We need the floor and long sides of the deep compartment of a portable tool box. A panel closes each end, and its flanges wrap round the outside of this part. Measured from the ground and the box's centre, the flanges' inner faces are 198.4 mm apart, 0.8 mm up at the bottom and 119.2 mm up at the top, and this part may run 248.2 mm either way from mid-length. The panels' lower edges have a 24 mm foot at each side, then slope up over 42 mm to a flat 68 mm wide and 10 mm higher, which the floor has to follow.

It carries 9 kg of tools, 18 kg in a proof lift, and people will lean on the middle of a long side with about 50 N. The mouth should stay at least 160 mm wide. It sees damp, oil and knocks. 50,000 a year.

The ends are closed by other pieces, so this can be one open section, the same all along its 496.4 mm. That suits 0.6 mm DC01 sheet, parted from coil and folded, then powder coated once the ends are welded on.

The floor follows the panels' stepped lower edge, so their flanges lie flat against it for welding. Its two slopes also stiffen it along its length.

The tall walls are the weak point, because nothing holds their top edges between the ends. Each gets an 11 mm rim turned inward with a 5 mm lip turned down, which makes a small angle beam along the top edge. I estimate about 1.3 mm of movement under 50 N at the middle, still to be tested. The lip also turns the cut edge away from the hand. The mouth between the lips is 176 mm wide.

All bends share a 1 mm inside radius. The rims are folded first and the walls last, while there is still room for the punch.

The part in CadQuery (millimetres):

```python
"""Base body."""

from math import atan2, cos, tan
import cadquery as cq

LENGTH = 500
BASE_W, BASE_H = 200, 120
SHEET, END_T, BEND_R = 0.6, 0.8, 1  # the end panels carry the pivots and are thicker
RIM = 7
BASE_RIM, BASE_LIP = 11, 5  # a wider rim with a lip turned down stiffens the base's tall walls
RUNNER, ARCH_W, ARCH_H = 24, 68, 10  # the base stands on two runners, its ends relieved between them; the floor follows that arch
END_FOLD = BEND_R + END_T
WALL_L = LENGTH - 2 * END_FOLD
BASE = (BASE_W, BASE_H, True)


def sheet_side(points, thickness, radius):
    """The left side of the folded sheet: its first point, its bends as three-point arcs, its last point."""
    line = [cq.Vector(*p) for p in points]
    runs = [(b - a).normalized() for a, b in zip(line, line[1:])]
    middle = radius + thickness / 2

    def left(run):
        return cq.Vector(-run.y, run.x) * (thickness / 2)

    bends = []
    for corner, run, following in zip(line[1:], runs, runs[1:]):
        half = run.getAngle(following) / 2
        inward = (following - run).normalized()
        centre = corner + inward * (middle / cos(half))
        start = corner - run * (middle * tan(half)) + left(run)
        end = corner + following * (middle * tan(half)) + left(following)
        bends.append((start, centre - inward * (start - centre).Length, end))
    return line[0] + left(runs[0]), bends, line[-1] + left(runs[-1])


def folded(points, thickness, radius):
    """The section of sheet folded along a middle line."""
    first, bends, last = sheet_side(points, thickness, radius)
    back_first, back_bends, back_last = sheet_side(points[::-1], thickness, radius)

    section = cq.Workplane("XZ").moveTo(first.x, first.y)
    for start, mid, end in bends:
        section = section.lineTo(start.x, start.y).threePointArc(mid, end)
    section = section.lineTo(last.x, last.y).lineTo(back_first.x, back_first.y)
    for start, mid, end in back_bends:
        section = section.lineTo(start.x, start.y).threePointArc(mid, end)
    return section.lineTo(back_last.x, back_last.y).close()


def floor_line(half, up, arched):
    """The floor from -half to half, drawn `up` above the underside of the feet."""
    kinks = []
    if arched:
        slope = atan2(ARCH_H, (BASE_W - ARCH_W) / 2 - RUNNER)
        shift = up * tan(slope / 2)
        kinks = [(ARCH_W / 2 + shift, ARCH_H + up), (BASE_W / 2 - RUNNER + shift, up)]
    right = [*kinks, (half, up)]
    return [(-x, z) for x, z in reversed(right)] + right


def body_line(width, height, base):
    """The middle line of a channel, from rim to rim."""
    side, top = width / 2 - END_T, height - END_T - SHEET / 2
    wall, lip = side - SHEET / 2, side - BASE_RIM + SHEET / 2
    rim = [(wall, top), (lip, top), (lip, height - END_T - BASE_LIP)] if base else [(wall, top), (side - RIM, top)]
    return [(-x, z) for x, z in reversed(rim)] + floor_line(wall, END_T + SHEET / 2, base) + rim


def make_body(width, height, base):
    """Floor, long walls and their rims."""
    return folded(body_line(width, height, base), SHEET, BEND_R).extrude(WALL_L / 2, both=True)


result = make_body(*BASE)
```
